The front of a delivery robot's base needs a dark window that hides its sensors and lets them see out.

Datum: robot centre line, axle line and ground, in mm.

- It continues the white skirt, which is 2.5 thick, flush. The outside is an arc in plan, with crown ahead of the axle / radius: 300/435 at z 108, 289/405 at z 150, 266/342 at z 210, 251/282 at z 270, 243/248 at z 345, 233/238 at z 370.
- Opening between its neighbours: x ±81.5, from z 112.5 to the open top at z 370.
- Depth camera behind it at z 308; two infrared floor sensors look out near x ±50, z 230.
- Ultrasonic sensor: its shield-shaped dish comes through, 45.4 wide, z 238.3 to 276.7.
- A lidar looks over the top edge and needs a dip 50 wide and 12 deep.
- Adhesive joints behind the side edges.
- Wiped with disinfectant.
- 200 a year.

Cameras and infrared sensors must see through this piece and people should not, so it is smoked acrylic. The dye has to pass the sensors' infrared, which I would test on a sample first.

The plan radius falls from about 430 mm at the foot to 238 at the top while the face also leans back. A sheet bent one way cannot follow that. I thermoform it over a tool and trim it on a router. The 2.5 mm wall matches the skirt, so the faces lie flush.

It is 162 mm wide and 257 high, which leaves 0.5 mm to its neighbours at the sides and foot. Ultrasound does not pass through a solid sheet, so the sensor's dish gets its own opening, 46 mm wide with 0.3 mm round the dish. The dip in the top edge is cut at 32 mm radius, an easy path for the router. There are no screw holes, which could start cracks in acrylic; the edges are left plain for bonding.

The panel does not withstand every disinfectant. Alcohol, which many of them contain, crazes and cracks acrylic, above all where forming and routing have left stress. I therefore have each panel annealed after trimming and before bonding, about 3 hours at 80 °C with slow cooling. That relieves the stress but does not make acrylic proof against alcohol, so I ask whoever writes the robot's cleaning instructions to allow only alcohol-free disinfectants that suit acrylic.

CAD program (CadQuery, mm):

```python
"""Sensor panel. Smoked acrylic, annealed after trimming and before bonding: about 3 hours at 80 °C, cooled slowly.
Wipe only with alcohol-free disinfectants that suit acrylic."""

import math
import cadquery as cq

WALL = 2.5
SEAM = 40
DRAFT, PAST = 2, 8  # lean of the flanks at the seam; how far the forms run on past it
SKIRT = [  # height, half width, reach, corner radius, nose angle, flank angle
    (80, 264, 300, 50, 25, 20),
    (108, 264, 300, 50, 25, 20),
    (150, 261, 289, 60, 26, 21),
    (210, 256, 266, 86, 29, 24),
    (270, 251, 251, 114, 34, 28),
    (345, 245, 243, 135, 38, 31),
    (360, 242, 240, 132, 38, 31),
    (370, 235, 233, 125, 38, 31),
    (374, 230, 228, 120, 38, 31),
]
SKIRT_TOP = 370
PANEL_HALF = 81
PANEL_FOOT = 113
SCALLOP_R, SCALLOP_DEPTH = 32, 12  # the dip in the panel's top edge, before the lidar
SONAR_Z = 258
HORN = [(9, -20), (23, 5), (23, 19)]  # right half of the outline


def stations(size):
    """Ends and middles of the five tangent arcs of the front half of a plan: flank, corner, end, corner, flank."""
    half, reach, corner, nose, flank = size
    a, b, d = (math.radians(v) for v in (nose, flank, DRAFT))
    across = half - corner * (math.cos(b) - math.sin(a))
    along = reach + SEAM + PAST - corner * (math.cos(a) - math.sin(b))
    rise, run = math.sin(b) - math.sin(d), math.cos(d) - math.cos(b)
    det = math.sin(a) * rise - run * (1 - math.cos(a))
    end = (across * rise - along * run) / det
    wing = (along * math.sin(a) - across * (1 - math.cos(a))) / det
    x, y, turn, points = 0, reach, 0, [(0, -reach)]
    for radius, to in (
        (end, nose),
        (corner, (nose + 90 - flank) / 2),
        (corner, 90 - flank),
        (wing, 90 - (flank + DRAFT) / 2),
        (wing, 90 - DRAFT),
    ):
        to = math.radians(to)
        x += radius * (math.sin(to) - math.sin(turn))
        y += radius * (math.cos(to) - math.cos(turn))
        turn = to
        points.append((x, -y))
    return [(-x, y) for x, y in points[:0:-1]] + points


def row_at(z, inset=0):
    """The skirt's sizes at any height, on curves that pass through the rows and never overshoot them."""
    rows = SKIRT
    rates = [[(v - u) / (b[0] - a[0]) for u, v in zip(a, b)] for a, b in zip(rows, rows[1:])]
    slopes = [
        rates[0],
        *([2 * p * q / (p + q) if p * q > 0 else 0 for p, q in zip(a, b)] for a, b in zip(rates, rates[1:])),
        rates[-1],
    ]
    k = min(sum(r[0] <= z for r in rows), len(rows) - 1) - 1
    h = rows[k + 1][0] - rows[k][0]
    t = (z - rows[k][0]) / h
    ends = list(zip(rows[k], rows[k + 1], slopes[k], slopes[k + 1]))[1:]
    half, reach, corner, nose, flank = (
        (1 + 2 * t) * (1 - t) ** 2 * a + t * (1 - t) ** 2 * h * p + t * t * (3 - 2 * t) * b + t * t * (t - 1) * h * q
        for a, b, p, q in ends
    )
    lean = [
        math.hypot(1, 6 * t * (1 - t) * (b - a) / h + (1 - t) * (1 - 3 * t) * p + t * (3 * t - 2) * q)
        for a, b, p, q in ends[:2]
    ]
    return half - inset * lean[0], reach - inset * lean[1], corner - inset * min(lean), nose, flank


def half_plan(z, inset=0):
    points = stations(row_at(z, inset))
    outline = cq.Workplane("XY", origin=(0, 0, z)).moveTo(*points[0])
    for k in range(1, len(points), 2):
        outline = outline.threePointArc(points[k], points[k + 1])
    return outline.close().val()


def body(inset=0):
    """The solid inside the front half of the skirt."""
    levels = [a[0] + (b[0] - a[0]) * k / 3 for a, b in zip(SKIRT, SKIRT[1:]) for k in range(3)] + [SKIRT[-1][0]]
    return cq.Workplane(obj=cq.Solid.makeLoft([half_plan(z, inset) for z in levels]))


horn_outline = (
    cq.Sketch()
    .polygon(HORN + [(-x, y) for x, y in reversed(HORN)] + HORN[:1])
    .vertices()
    .fillet(5)
)
horn = cq.Workplane("XZ", origin=(0, 0, SONAR_Z)).placeSketch(horn_outline).extrude(400)

scallop = (
    cq.Workplane("XZ", origin=(0, 0, SKIRT_TOP - SCALLOP_DEPTH + SCALLOP_R))
    .circle(SCALLOP_R)
    .extrude(400)
)

panel = (
    cq.Workplane("XY", origin=(0, -250, PANEL_FOOT))
    .box(2 * PANEL_HALF, 140, SKIRT_TOP - PANEL_FOOT, centered=(True, True, False))
    .intersect(body())
    .cut(body(WALL))
    .cut(horn)
    .cut(scallop)
)

result = panel
```
